- A replaceable lining that shields the foot of a tank's side wall, and the edge of its floor, from a spent abrasive waterjet.
- Datum: the corner of side wall and tank floor.
- Jet: it leans on two axes, up to 9° on each and on both at once, about a point that comes within 150 mm of the wall, at most 1061 mm above the tank floor. The axis that leans it toward the wall is carried by the one that leans it along the wall.
- Along the wall, the first 3310 mm from the front must be covered, by four equal pieces.
- Wear plates cover the rest of the floor. They end 50 mm from the wall.
- Gap plates end there too. They lie level, 6 mm above the floor, on the bed's feet and on this lining. The feet begin 105 mm from the wall.
- Fitting: each piece is lowered between cross beams with 980 mm clear between them.
- Always under water, with garnet.
- 480 a year, plus spares.

The jet will eat this part, so it should be cheap and loose. I laser-cut 6 mm S355 plate and bend it once into an angle. It rests in the corner by its own weight and stays unpainted.

The liner's face stands 144 mm from the jet's tilt centre. With both axes at 9° the jet's slope toward the wall is tan 9° / cos 9° = 0.1604, so it meets the liner 1061 - 144 / 0.1604 = 163 mm above the floor at most. The upright side is 170 mm high, 7 mm more.

The foot is 100 mm wide. It runs 50 mm under the ends of the wear plates, so no strip of floor lies open, and stops 5 mm short of the bed's feet.

The thickness follows from the gap plates: 6 mm brings the liner level with the feet, and they lie flat on both.

Each piece is 840 mm long. Four cover 3360 mm, and one passes between the beams. It weighs about 10 kg.

CAD program (build123d, mm):

```python
"""Side liner. Lies in the corner of floor and side wall, and reaches under the wear plates' ends."""

from build123d import *

X, Y, Z = Vector(1, 0, 0), Vector(0, 1, 0), Vector(0, 0, 1)
STAND_FOOT_T = 6
LINER_T = STAND_FOOT_T
LINER_BEND = 9
SIDE_LINER = (100, 170)
FRONT_LINER = (104, 370)
SIDE_LINER_L = 840


def outline(points):
    """A polygon of (u, v) or (u, v, corner radius)."""
    area = sum(a[0] * b[1] - b[0] * a[1] for a, b in zip(points, [*points[1:], points[0]]))
    with BuildSketch() as sketch:
        Polygon(*[p[:2] for p in (points if area > 0 else points[::-1])], align=None)
        for radius in sorted({p[2] for p in points if len(p) > 2 and p[2]}):
            corners = [Vector(p[:2]) for p in points if len(p) > 2 and p[2] == radius]
            fillet([v for v in sketch.vertices() if any((Vector(v) - c).length < 1e-4 for c in corners)], radius)
    return sketch.sketch


def prism(section, along, start, end, mode=Mode.ADD):
    """Extrudes a sketch or a polygon: (y, z) along X, (x, z) along Y, (x, y) along Z."""
    plane = Plane.YZ if along == X else Plane.XZ if along == Y else Plane.XY
    section = outline(section) if isinstance(section, list) else section
    extrude(Pos(along * start) * (plane * section), end - start, dir=along, mode=mode)


def beside(line, by):
    """The polyline moved to its left."""
    lefts = [Z.cross(Vector(b) - Vector(a)).normalized() for a, b in zip(line, line[1:])]
    mitres = [(a + b) / (1 + a.dot(b)) for a, b in zip([lefts[0], *lefts], [*lefts, lefts[-1]])]
    return [(p[0] + m.X * by, p[1] + m.Y * by) for p, m in zip(line, mitres)]


def folded(line, t, radius):
    """The section of a bent sheet that lies to the left of the polyline."""
    turns = [0, *[(Vector(b) - Vector(a)).cross(Vector(c) - Vector(b)).Z for a, b, c in zip(line, line[1:], line[2:])], 0]
    near = [(*p, turn and radius + t * (turn > 0)) for p, turn in zip(line, turns)]
    far = [(*p, turn and radius + t * (turn < 0)) for p, turn in zip(beside(line, t), turns)]
    return near + far[::-1]


SIDE_LINER_FOLDS, FRONT_LINER_FOLDS = [[(0, high), (0, 0), (foot, 0)] for foot, high in (SIDE_LINER, FRONT_LINER)]

with BuildPart() as part:
    prism(folded(SIDE_LINER_FOLDS, LINER_T, LINER_BEND), Y, -SIDE_LINER_L / 2, SIDE_LINER_L / 2)

result = part.part
```
